Please design the pin that links piston and connecting rod in a 57 mm bore, 9,000 rpm engine. Every gram of it is thrown up and down, so weight counts.

From the pin's middle: the rod's bronze bush is 31 mm long, bored 20.016 to 20.024 mm, and backed by a steel eye 26 mm wide. The piston's bosses, made for a standard 20 mm pin, begin at 16.5 mm each side. Clips stand 48.5 mm apart and keep the pin in; it must slide in by hand and be free to turn in the bush.

Gas pressure loads it with 15.3 kN between rod and bosses, and inertia reverses that with up to 11 kN. It runs in splash oil at up to 150 °C.

A solid pin 48 mm long would weigh 118 g, so the question is where metal can go. Bending peaks under the rod. With the load spread over the eye, 7.65 kN x (20.25 - 6.5) mm is 105 N m. A 13 mm bore leaves a section modulus of 645 mm³, hence 163 MPa, and a 3.5 mm wall that resists being squashed oval.

Toward the ends the moment falls away, so the last 14 mm each side opens in a taper to 16.5 mm. The pin comes down to about 60 g.

It rubs in bronze and must not crack, so I choose 16MnCr5, turned and bored from bar, case-hardened, then ground centreless to 19.995 to 20.000 mm. That leaves at least 0.016 mm in the bush. The length gives 0.5 mm of float between the clips, and chamfered ends ease it in.

The model, in CadQuery:

```python
"""Piston pin."""

import cadquery as cq

EDGE = 0.4
PISTON_PIN_D, PISTON_PIN_MOUTH, PISTON_PIN_L = 20, 16.5, 48  # a standard 20 mm pin, 19.995 to 20.000, for the piston's bosses
PISTON_PIN_BORE, PISTON_PIN_TAPER_L = 13, 14  # taper-bored: thick under the rod, so that it stays round


def both_ends(end):
    """An outline that is the same above and below z = 0."""
    return end + [(r, -z) for r, z in reversed(end)]


PISTON_PIN_END = [
    (PISTON_PIN_D / 2, PISTON_PIN_L / 2 - EDGE),
    (PISTON_PIN_D / 2 - EDGE, PISTON_PIN_L / 2),
    (PISTON_PIN_MOUTH / 2 + EDGE / 2, PISTON_PIN_L / 2),
    (PISTON_PIN_MOUTH / 2, PISTON_PIN_L / 2 - EDGE / 2),
    (PISTON_PIN_BORE / 2, PISTON_PIN_L / 2 - PISTON_PIN_TAPER_L),
]

pin = (
    cq.Workplane("XZ")
    .polyline(both_ends(PISTON_PIN_END))
    .close()
    .revolve(360, (0, 0, 0), (0, 1, 0))
)

result = pin
```
